- Stiff insert for a soft vacuum gripper cup: it keeps the rubber cap from caving in, forms the air chamber's roof and holds the cup on its stem.
- Datum: the seam between cap and finger body, z = 0, up positive.
- Cap: a pocket 40 mm across with its roof at z = 10, then a 9.1 mm hole up to z = 14.2. The pocket's top corner has a 1.5 mm radius, the hole's lower edge 0.6 mm.
- Finger body: a soft lip, 40 mm inside, stands up to z = 4 and needs backing.
- Membrane below: its centre rests at z = −15.4 and must be able to rise by 21 mm without closing off the air port.
- Stem: a 7.35 mm neck seats at z = 14.2. Below it the stud has a 3.8 mm relief, 1.7 mm long, holding a 3.5x1 O-ring, then M5x0.8 thread down to z = 7. A 2 mm air hole runs through the stud.
- Loads: 0.7 bar; 200 N pull; 100 N sideways at z = 8.5.
- Mass: 25 g at most.
- 6,000 a year.

Stiffness and a sound thread call for metal, and the 25 g limit rules out steel: this shape weighs about 19 g in aluminium and would weigh 56 g in steel. All but the air grooves is round, so it is turned from 6061-T6 bar. The surface stays bare for bonding.

The rim is 39.5 mm across, leaving 0.25 mm of adhesive all round, and starts 1 mm above the seam, so it backs 3 mm of the lip. A dish 5.5 mm deep puts the roof's floor at z = 6.5, which lets the membrane rise 21.9 mm. Two crossed slots, 2 mm wide and 0.8 mm deep, are milled into that floor. They lead air to the port when the membrane lies against it.

The 9 mm hub ends flush at z = 14.2 as the stem's seat. Its 5.3 mm counterbore squeezes the O-ring by about 22 %, with a tapered mouth to ease it in. Below are 6 mm of M5 thread. The edges of rim, dish and hub are rounded to spare the silicone.

The part in CadQuery (millimetres):

```python
"""Plate. The chamber's stiff roof, which carries the cup's M5 thread; z = 0 is the underside of its rim."""

import math
import cadquery as cq

M5_D = 5
MOUTH = 0.1  # countersink beyond a tapped hole's major diameter, a side
SOFT_LEAD = (0.15, 0.4)  # across and along: the taper that the O-ring is pushed in over
LIP_ID = 40
BOND_GAP = 0.25  # film of silicone adhesive round lip and plate
CAP_H = 13
BOSS_H = 1.2
PLATE_Z = 1  # its rim above the seam
PLATE_T = 9
PLATE_R = 0.6  # on the edges that touch silicone
PLATE_SHOULDER_R = 1.5
DISH_D = 36
DISH_FLOOR_D = 24
DISH_DEPTH = 5.5  # lets the membrane rise by 22
HUB_D = 9  # its top is flush with the boss
VENTS = 4  # grooves in the dish's floor: the raised membrane lies on them and can't plug the port
VENT_W = 2
VENT_DEPTH = 0.8
SEAL_BORE = 5.3  # 22 % squeeze
GLAND_W = 1.7  # 57 % full
PLATE_D = LIP_ID - 2 * BOND_GAP
HUB_TOP = CAP_H + BOSS_H - PLATE_Z


def edges_at(body, *points):
    """The body's round edges at these (r, z) places."""
    return body.edges("%CIRCLE").filter(
        lambda e: any(math.dist((e.radius(), e.Center().z), p) < 1e-4 for p in points)
    )


def dish_outline():
    """Half outline (r, z) of the plate's dish, from the rim to the floor."""
    return [(DISH_D / 2, 0), (DISH_FLOOR_D / 2, DISH_DEPTH)]


def seal_bore_outline():
    """Half outline (r, z) of the hub's counterbore, from its mouth to its floor."""
    r, (across, along) = SEAL_BORE / 2, SOFT_LEAD
    return [(r + across, HUB_TOP), (r, HUB_TOP - along), (r, HUB_TOP - GLAND_W)]


rim, hub, thread = PLATE_D / 2, HUB_D / 2, M5_D / 2
mouth, floor = dish_outline()
plate = (
    cq.Workplane("XZ")
    .polyline([
        (thread + MOUTH, DISH_DEPTH), floor, mouth, (rim, 0), (rim, PLATE_T), (hub, PLATE_T), (hub, HUB_TOP),
        *seal_bore_outline(), (thread, HUB_TOP - GLAND_W), (thread, DISH_DEPTH + MOUTH),
    ])
    .close()
    .revolve(360, (0, 0, 0), (0, 1, 0))
)
plate = edges_at(plate, (rim, PLATE_T)).fillet(PLATE_SHOULDER_R)
plate = edges_at(plate, floor, mouth, (rim, 0), (hub, PLATE_T), (hub, HUB_TOP)).fillet(PLATE_R)

for i in range(VENTS // 2):
    vent = (
        cq.Workplane("XY", origin=(0, 0, DISH_DEPTH))
        .slot2D(DISH_FLOOR_D - VENT_W, VENT_W, i * 360 / VENTS)
        .extrude(VENT_DEPTH)
    )
    plate = plate.cut(vent)

result = plate
```
